One a year: a small support for a cable plug on a digging robot. The digging motor's two leads, 5 mm each, end in a red in-line plug, 41 x 16 x 8 mm when mated. They hang beside the left rail of the ladder, in front of a cleated wheel that would catch them.

The support fixes to the rail's flat outer face, which is 6061 tube 50.8 mm wide with a 3.2 wall. Measured from that face, nothing may stand out more than 140 mm. The leads come down, make a half turn and enter the plug from below; they shouldn't bend tighter than a 12 mm radius. Plug and leads are held by 2.5 mm cable ties, which must not slip off when the ladder shakes. Allow for a 20 N snatch on the leads.

The plug and the incoming leads each need something to be tied to, far enough apart for the half turn. I make a flat comb: a bar 8 mm wide with two fingers, laser cut from 5 mm 6061 plate and welded to the rail by its end.

The fingers stand 66 and 98 mm from the rail. Their 32 mm spacing gives the pair of leads a mean radius of 16 mm, and the inner one still more than 12 mm. Each finger is 8 mm wide and ends in an 11 mm round, 32 mm from the bar's centreline, so a tight tie can't slide off. The outermost point is 103.5 mm from the rail.

A 20 N snatch on the outer finger bends the bar with 20 x 98 = 1,960 N mm. Across its thin way that gives 1,960 / 33 = 59 MPa, which the metal by the weld still carries. The corners at the fingers' roots are rounded to 3 mm.

CAD program (OpenSCAD, mm):

```openscad
// Lead stay. Welded to the left rail at the origin. The plug is tied to one finger and its leads to the other; the fingers' ends keep the ties on.

$fn = 96;

LEAD_STAY_W = 8;
LEAD_STAY_T = 5;
PLUG_FINGER = 66;
LOOP_FINGER = 98;
FINGER_L = 32;
FINGER_END_D = 11;
FILLET_R = 3;

half = LEAD_STAY_W / 2;

// The bar from the rail, with its far upper corner rounded
module bar() {
    length = LOOP_FINGER + half;
    hull() {
        translate([-length, -half])
            square([length, LEAD_STAY_W - FILLET_R]);
        translate([-length + FILLET_R, -half])
            square([length - FILLET_R, LEAD_STAY_W]);
        translate([-length + FILLET_R, half - FILLET_R])
            circle(FILLET_R);
    }
}

module plan() {
    // Fillets where the fingers meet the bar
    offset(r = -FILLET_R) offset(delta = FILLET_R) {
        bar();
        for (x = [-PLUG_FINGER, -LOOP_FINGER])
            translate([x - half, -FINGER_L])
                square([LEAD_STAY_W, FINGER_L]);
    }
    for (x = [-PLUG_FINGER, -LOOP_FINGER])
        translate([x, -FINGER_L])
            circle(d = FINGER_END_D);
}

translate([0, 0, -LEAD_STAY_T / 2])
    linear_extrude(height = LEAD_STAY_T)
        plan();
```
